Forty thousand of these a year go into a small servo motor, two on each shaft, end to end. Each carries one row of eight magnets and closes their flux. The two rows must stand 7.5° apart, and I want a single part number for both.

Measure from the plane where the two cores meet. The magnets are arcs of 39°, 10 mm long, with an inner radius of 7.27 and an outer of 9.65, and they fill the first 10 mm. The shaft's seat is 9.96 mm across with a flat 0.5 deep; its collar stops the front core 12.5 mm from the plane. The magnets need a definite place both round and along the core, and the finished rotor needs somewhere to take balancing putty. A 20 mm stator bore surrounds it all. Peak torque is 0.24 N m for each core, at up to 5,000 rpm.

One part can serve both rows if its magnet pockets sit half the offset from the flat. I set them 3.75° to one side. Turned end for end on the same flat, the second core puts its pockets 3.75° to the other side, and the rows stand 7.5° apart.

Ribs, flat and shoulder would all be slow to cut at 40,000 a year, so the core is pressed and sintered to size from iron powder. The body is 14.5 mm across, which leaves 2.25 mm of steel under the magnets for their flux. Eight ribs, 0.4 mm high and 0.7 wide, leave pockets of 39.5° for the 39° magnets.

At the outer end a shoulder 17 mm across and 2.5 long stops the magnets, takes the putty, and meets the shaft's collar at 12.5 mm. The bore is 10 mm, with 0.02 mm all round for the bonding glue.

The part in CadQuery (millimetres):

```python
"""Rotor core. z = 0 is the rotor's middle. The magnets stop on the shoulder, which also takes the balancing putty."""

import math
import cadquery as cq

LAMINATIONS = 40
LAMINATION_T = 0.5
CORE_L = LAMINATIONS * LAMINATION_T
POLES, ROW_OFFSET = 8, 7.5
ROTOR_SEAT_D, ROTOR_CORE_D, RIB_H, POCKET_SPAN, SHOULDER_D, SHOULDER_L = 10, 14.5, 0.4, 39.5, 17, 2.5
FLAT_DEEP = 0.5


def tan(angle):
    return math.tan(math.radians(angle))


def flatted_bore(d, length):
    x = d / 2 - FLAT_DEEP
    y = math.sqrt((d / 2) ** 2 - x**2)
    return (
        cq.Workplane("XY")
        .moveTo(x, -y)
        .lineTo(x, y)
        .threePointArc((-d / 2, 0), (x, -y))
        .close()
        .extrude(length)
    )


def rotor_body(length):
    """A rib stands between each two magnets. The pockets lie half the rows' offset from the flat, so that a core turned round gives the other row."""
    ribs = (
        cq.Workplane("XY")
        .polarArray(ROTOR_CORE_D / 2 + RIB_H - 1 / 2, (ROW_OFFSET + 360 / POLES) / 2, 360, POLES)
        .rect(1, ROTOR_CORE_D * tan((360 / POLES - POCKET_SPAN) / 2))
        .extrude(length)
        .edges("|Z")
        .fillet(0.2)
    )
    return cq.Workplane("XY").circle(ROTOR_CORE_D / 2).extrude(length).union(ribs)


shoulder = cq.Workplane("XY", origin=(0, 0, CORE_L / 2)).circle(SHOULDER_D / 2).extrude(SHOULDER_L)

core = rotor_body(CORE_L / 2).union(shoulder).cut(flatted_bore(ROTOR_SEAT_D, CORE_L))

result = core
```
